A 17 g motor sits in the open collar of a small gearbox, and this part keeps it from sliding out backwards. It must go on and off by hand, many times.

Take the motor's rear face as zero, forward positive. The motor is 20.1 mm across with two flats 15.1 mm apart, and a round tail 8 mm across stands out behind. Two solder tags stick out of one flat, 1.5 to 3.5 mm forward, with 12.1 mm clear between them; their tips are 8.6 mm from the motor's axis.

The collar's two outer faces lie parallel to the flats, 17.4 mm apart. Each has a lug on its centreline: 4.4 mm wide, 2.4 mm long, 2.2 mm high, with a ramp at the rear. The lugs' front faces are at 20.9 mm. The collar itself takes the motor's torque. We need 3,000 a year for indoor use.

A U-shaped strap does this without a screw: its back lies on the motor and its legs snap over the lugs. It is moulded in polycarbonate, which is tough enough to be sprung repeatedly.

To pass the lugs, each leg bends out by about 2.1 mm. With legs 1.2 mm thick and 20.9 mm to the catch, the strain is 1.5 × 1.2 × 2.1/20.9² = 0.9 %, modest for this plastic.

At the solder tags the legs are 9.1 mm wide, so they pass between them with 1.5 mm on each side. Towards their ends they widen to 12.4 mm and thicken to 1.5 mm, which makes up for the eyes. As the strap goes on or off, one wide end passes over the tags, not between them: its inner face is at least 8.75 mm from the motor's axis, 0.15 mm beyond their tips, so the solder must not stand higher than the tags. Each eye is 4.8 × 3.4 mm, and its front edge is at 20.9 mm, where it catches the lug. An 8.3 mm hole in the back clears the motor's tail, and a 15.5 mm disc round it leaves 7.2 mm of width beside the hole, four fifths of the back's 9.0 mm.

The model, in CadQuery:

```python
"""Motor strap. The back lies on z = 0 behind the motor, the legs rise along it."""

import math
import cadquery as cq

DRAFT = 0.7
BOX_REAR = -26
COLLAR_T = 17.4
HOOK_X = -31.3
HOOK_L = 2.4
HOOK_W = 4.4
MOTOR_L = 25
MOTOR_TAIL = 8
STRAP_T, STRAP_W, STRAP_L, STRAP_MOUTH, STRAP_RING, STRAP_BEND = 1.2, 9.6, 22.7, COLLAR_T + 0.3, 15.5, 1.9
STRAP_END_W, STRAP_END_L, STRAP_END_T = 12.4, 8.5, 1.5
STRAP_DIMPLE, STRAP_DIMPLE_Z, DIMPLE_DEPTH = 3.6, (4, 11.8), 0.15
STRAP_CATCH = HOOK_X + HOOK_L / 2 - BOX_REAR + MOTOR_L
STRAP_EYE_W, STRAP_EYE_Z = HOOK_W + 0.4, (STRAP_CATCH, STRAP_CATCH - HOOK_L - 1)


def pad(x, y, length):
    """A rectangular pad or pocket, x by y at the leg ends; it narrows on the way down by the draft."""
    return cq.Workplane("YX", origin=(0, 0, STRAP_L)).rect(y, x).extrude(length, taper=DRAFT)


def strap_room():
    room = pad(2 * STRAP_W, STRAP_MOUTH, STRAP_L)
    return room.faces("<Z").edges("|X").fillet(STRAP_BEND - STRAP_T)


strap = (
    pad(STRAP_W, STRAP_MOUTH + 2 * STRAP_T, STRAP_L + STRAP_T)
    .faces("<Z").edges("|X").fillet(STRAP_BEND)
    .union(pad(STRAP_END_W, STRAP_MOUTH + 2 * STRAP_END_T, STRAP_END_L))
    .cut(strap_room())
    .union(cq.Workplane("XY").circle(STRAP_RING / 2).extrude(-STRAP_T))
    .cut(cq.Workplane("XY").circle((MOTOR_TAIL + 0.3) / 2).extrude(-STRAP_T))
)

eye = cq.Workplane("XY", origin=(0, 0, STRAP_EYE_Z[1])).box(
    STRAP_EYE_W, 2 * STRAP_MOUTH, STRAP_EYE_Z[0] - STRAP_EYE_Z[1], centered=(True, True, False)
)
strap = strap.cut(eye)

for z in STRAP_DIMPLE_Z:
    floor = STRAP_MOUTH / 2 + STRAP_T - (STRAP_L - z) * math.tan(math.radians(DRAFT)) - DIMPLE_DEPTH
    dimple = cq.Workplane("XZ", origin=(0, -floor, z)).circle(STRAP_DIMPLE / 2).extrude(STRAP_T)
    strap = strap.cut(dimple).cut(dimple.mirror("XZ"))

result = strap
```
